Wet concrete drops onto the top of a screed's mast guide and would pack around its rod wiper. We need a removable cover for it. The guide is a steel tube 52 mm in diameter under its paint, whose upper end is the datum; the wiper sits flush in that end, and a 30 mm mast slides through. A clamp moving with the mast comes down to 56 mm above the datum, and an electric cylinder stands 55 mm from the mast's axis. The cover carries no load beyond knocks and hosing. Two per machine makes 400 a year.

The cover is a cap with a hole for the mast, turned and bored from 6061-T6 bar and anodised. A 52.1 mm bore goes over the guide tube for 40 mm, and a 5 mm roof rests on the tube's end, so it sets its own height. As drawn, the bore is too tight: it leaves 0.05 mm a side, and a usual coat of paint on the tube takes 0.06 to 0.1 mm. It must be opened to 52.4 mm before the collar is made. The hole in the roof is 32 mm, which leaves about 1 mm around the mast: close enough to keep lumps off the wiper without touching the chrome.

The outside is 76 mm. That leaves a 12 mm wall, enough thread for two opposed M6 set screws, 16 mm above the lower edge. Slackening them frees the collar for cleaning or a new wiper. The screws stand 4 mm proud and still clear the cylinder by 13 mm. Their 3 mm hex key needs about 20 mm to go in, so the collar is fitted with its screws a quarter turn away from the cylinder. A shallow groove runs round the outside near the top.

CAD program (build123d, mm):

```python
"""Guide collar. z = 0 is its lower edge; the guide's upper end, the datum, lies at z = 40, under the roof."""

from build123d import *

MAST_D = 30
GUIDE_D = 52
COLLAR_D = 76
COLLAR_H = 45
COLLAR_ROOF = 5
COLLAR_SCREW_Z = 16
X = Vector(1, 0, 0)
Z = Vector(0, 0, 1)
BASE = (Align.CENTER, Align.CENTER, Align.MIN)
CUT = Mode.SUBTRACT


def outline(points, plane=Plane.XY):
    """A closed sketch; a point's third number is its corner radius."""
    with BuildSketch(plane) as sketch:
        Polygon(*[p[:2] for p in points], align=None)
        for u, v, radius in (p for p in points if len(p) == 3):
            fillet(sketch.vertices().sort_by_distance((u, v))[0], radius)
    return sketch.sketch


def turn(profile, mode=Mode.ADD):
    """Revolves (radius, z) points about z."""
    revolve(outline(profile, Plane.XZ), Axis.Z, mode=mode)


def groove(diameter, start, end):
    """A square groove round z, down to the given diameter."""
    turn([(diameter / 2, start), (diameter, start), (diameter, end), (diameter / 2, end)], CUT)


def barrel(diameter, start, end, mode=Mode.ADD):
    """A round feature between two points; plain numbers lie on z."""
    start, end = (Vector(p) if isinstance(p, (tuple, Vector)) else Z * p for p in (start, end))
    with Locations(Plane(start, z_dir=end - start)):
        Cylinder(diameter / 2, (end - start).length, align=BASE, mode=mode)


def holes(diameter, mouths, way, depth):
    for mouth in mouths:
        barrel(diameter, Vector(mouth), Vector(mouth) + way * depth, CUT)


COLLAR_GROOVE = (COLLAR_D - 4, COLLAR_H - 11, COLLAR_H - 9)


def guide_collar_profile():
    seat, outside, roof = GUIDE_D / 2 + 0.05, COLLAR_D / 2, COLLAR_H - COLLAR_ROOF
    return [(seat + 1, 0), (outside - 1, 0), (outside, 1), (outside, COLLAR_H - 1), (outside - 1, COLLAR_H), (MAST_D / 2 + 2, COLLAR_H),
        (MAST_D / 2 + 1, COLLAR_H - 1), (MAST_D / 2 + 1, roof), (seat, roof), (seat, 1)]


with BuildPart() as collar:
    turn(guide_collar_profile())
    groove(*COLLAR_GROOVE)
    holes(6, [(-COLLAR_D / 2, 0, COLLAR_SCREW_Z)], X, COLLAR_D)

result = collar.part
```
